If the bridge of our glass cutter overruns, two rubber-like buffers catch it, one on each side beam. The bridge weighs about 170 kg and moves at 2.5 m/s. Design what holds a buffer.

It sits on the outer face of a steel beam, a hollow section 150 mm high and 100 mm wide with 5 mm walls and open ends. Rail pads occupy that face up to 50 mm from the beam's end, and those last 50 mm are yours. The buffer's foot plane lies 40 mm from the end. Its axis is parallel to the beam, 30 mm off the face, and it points toward the beam's middle. The foot is 36 mm across and 44 high, with a central M10 thread 16 mm deep. The bridge's end plate sweeps past 50 mm from the face.

The buffers give about 48 mm. There are four stops per cutter, 240 a year.

Each buffer takes half of 0.5 x 170 x 2.5² = 530 J. Over 48 mm that is 5.5 kN on average, and I allow double, 11 kN, at the peak.

A plain block welded to the beam does the job. It is sawn from 45 mm square bright bar, so the buffer's foot is backed in full height, and it stands 45 mm off the face, 5 mm short of the passing end plate. Along the beam it measures 32 mm, from the buffer's foot plane to 8 mm before the beam's end, which leaves room for a weld.

At the weld, 11 kN x 30 mm bends a section 45 wide and 32 deep: 330,000 / 7680 = 43 MPa, fine for S235.

The beam's 5 mm wall is the weak spot. It folds at 235 x 5² / 4 = 1470 N mm per mm of crease, and the creases from the block to the beam's open end, each weighted by how far it turns, come to about 280 mm: 410 N m, against 330 N m. So it holds, but a hit at full speed may leave a dent; look for one before the bridge runs again.

One 11 mm hole, 30 mm from the face, takes an M10 x 45 screw from behind. Of it, 13 mm reach into the buffer's thread. The hole is drilled in a jig.

The model, in CadQuery:

```python
"""Guide stop."""

import cadquery as cq

CLEAR = {4: 4.5, 5: 5.5, 6: 6.6, 8: 9, 10: 11, 12: 13.5, 16: 17.5, 20: 22}  # ISO 273
GUIDE_FACE = 1500
GUIDES = {25: (23, 22, 48, 84, 40, (35, 35), 6), 20: (20, 17.5, 44, 77.5, 30, (36, 32), 5)}  # HGH-CA: rail width and height; block width, length and top; screws along and across, screw
GUIDE_SEAT = 10
GUIDE_STOP = 32
STOP_BAR = 45
END_PLATE_X = GUIDE_FACE + GUIDES[25][4]
GUIDE_BEAM_FACE, BUFFER_X = GUIDE_FACE - GUIDE_SEAT, (GUIDE_FACE + END_PLATE_X) / 2


def make_guide_stop():
    """Welded to a guide beam; it carries a buffer. x runs from the buffer's foot plane toward the beam's end, z from the beam's face outward."""
    post = cq.Workplane("XY").box(GUIDE_STOP, STOP_BAR, STOP_BAR, centered=(False, True, False))
    hole = (
        cq.Workplane("YZ", origin=(0, 0, BUFFER_X - GUIDE_BEAM_FACE))
        .circle(CLEAR[10] / 2)
        .extrude(GUIDE_STOP)
    )
    return post.cut(hole)


result = make_guide_stop()
```
